- Holds the fixed upper eye of a short coil-over shock on the tail of a tracked robot's steel hull.
- Datum: the eye's centre, in the shock's middle plane.
- The eye takes an M8 bolt. Its pin ends 7.2 mm inboard of the datum, and the part must lie inboard of that.
- The hull's tail is 2 mm weldable steel sheet. It passes 22.3 mm in front of the eye, measured square to it, and leans 18 degrees rearward going up. The hull's side wall lies 4 to 6 mm inboard of the datum.
- The shock runs down and rearward, between 34 and 51 degrees from upright. Its 40 mm spring seat sweeps round the eye at 14 mm from the centre.
- Load: up to 3.0 kN along the shock, pushing toward the hull.
- Outdoors, with mud and washing.
- 400 a year.

A push of 3.0 kN arrives beside the lug, not in line with it, so sideways bending decides the thickness. With a 10 mm plate the load acts 12.2 mm from the plate's middle. On the net section through the eye, taken as 15.6 mm wide, that gives 141 MPa of bending and 19 of compression: 160 MPa against S235's 235.

The eye has a 12 mm radius, which leaves 2 mm to the sweeping spring seat. Its hole is 8.4 mm, a close fit on the M8 bolt so that the joint doesn't rattle.

From the eye the outline widens to a foot 43 mm long, cut to the tail's slope so that it can be welded along both faces. Keeping the plate right beside the shock also puts the foot next to the hull's side wall, which backs the thin tail sheet. A flat outline comes straight off the laser.

The model, in build123d:

```python
"""Shock lug. Origin on the eye's axis, in a face of the plate, with x to the rear and y up; the foot follows the slope of the tail.
As fitted, the face beside the shock lies 7.2 mm inboard of the datum, which is in the shock's middle plane."""

import math
from build123d import *

HEAVY = 10
CLOSE_8 = 8.4  # ISO 273, fine
NOSE_Y, TAIL_Y, BELLY_Z, DECK_Z = -430, 278, 128, 345
HULL_PROFILE = [(NOSE_Y, DECK_Z), (NOSE_Y, 286), (-322, BELLY_Z), (330, BELLY_Z), (381, 284), (TAIL_Y, DECK_Z)]
REAR_SHOCK = dict(longest=90, stroke=12, wire=5, coils=4.5)  # 43 N/mm: 470 N as it stands
REAR_SHOCK_L = REAR_SHOCK["longest"] - 1  # the arm meets its stop first, so the shock is never pulled
PIVOT, ARM_DROOP = (256, 192), 28
CHAIN_PITCH = 12.7
CHAIN_TEETH = 17
CHAIN_LINKS = 46
CHAIN_RUN = (CHAIN_LINKS - CHAIN_TEETH) / 2  # pitches from wheel to wheel
REAR_ARM_L = CHAIN_RUN * CHAIN_PITCH - 0.15  # just short, so that a new chain has slack
REAR_TUBE_ALONG = 64
CAP_ECCENTRIC = 1.5
CAP_ALONG = REAR_ARM_L + CAP_ECCENTRIC
REAR_SHOCK_LEAN = 34


def polar(centre, length, degrees):
    return centre[0] + length * math.cos(math.radians(degrees)), centre[1] + length * math.sin(math.radians(degrees))


SPROCKET, CAP, REAR_TUBE = (polar(PIVOT, along, -ARM_DROOP) for along in (REAR_ARM_L, CAP_ALONG, REAR_TUBE_ALONG))
LUG_EYE = polar(CAP, REAR_SHOCK_L, 90 + REAR_SHOCK_LEAN)

low, high = (Vector(*p) - Vector(*LUG_EYE) for p in HULL_PROFILE[3:5])
foot = [low + (high - low) * ((z - low.Y) / (high.Y - low.Y)) for z in (-15, 26)]
with BuildPart() as lug:
    with BuildSketch():
        with BuildLine():
            eye = CenterArc((0, 0), 12, -85, 125)
            Polyline(eye @ 1, foot[1], foot[0], eye @ 0)
        make_face()
        Circle(CLOSE_8 / 2, mode=Mode.SUBTRACT)
    extrude(amount=HEAVY)

result = lug.part
```
